- Two thick side plates reach out from a press's die housing and carry a feed cylinder. This piece props the far end of one plate.
- Datum: shop floor.
- The side plate is 38.1 mm thick, of structural steel. Its lower edge has a level stretch 88.9 mm long, 545 mm up, for the prop; from there it slopes up toward the far end and down toward the housing.
- Below is a foot plate, 260 x 100 mm, its top at 167.7 mm. M12 hexagon screws stand 110 mm either side of its middle and are tightened with a socket from above.
- Load: the cylinder's thrust of 201 kN tries to tip the side plates down. Allow 10 kN straight down on each prop.
- Coolant splashes; no heat.
- 80 a year, two to a press.

With 10 kN to carry over 377 mm, nearly any section would do, so the joints decide the shape.

The leg is a plain rectangle of plate, 88.9 mm wide and 377.3 mm high, flame-cut from S235 and painted. Its thickness is the side plate's own, 38.1 mm. The two edges meet flush, and a weld runs along both faces with no step.

On the foot plate that thickness leaves 31 mm front and rear for fillets. The width leaves 66 mm from the leg's edge to each screw's axis, enough for a socket.

Stress is 10 000 / (88.9 x 38.1) = 3 MPa, so strength has ample reserve. A thin tube would also hold, but it would need cap plates or a slot to meet the side plate's edge.

The model, in FreeCAD:

```python
"""Side leg, drawn lying flat: +Y points up in the press, Z runs through the thickness.

The origin is on one face at mid-height, 356.35 mm above the shop floor.
"""

import FreeCAD as App
import Part
from FreeCAD import Vector

T13 = 12.7
T38 = 38.1

BASE_H = 155
FOOT_Z = BASE_H + T13
LEG_W = 88.9
LEG_TOP = 545

leg_h = LEG_TOP - FOOT_Z

result = Part.makeBox(LEG_W, leg_h, T38, Vector(-LEG_W / 2, -leg_h / 2, 0))
Part.show(result)
```
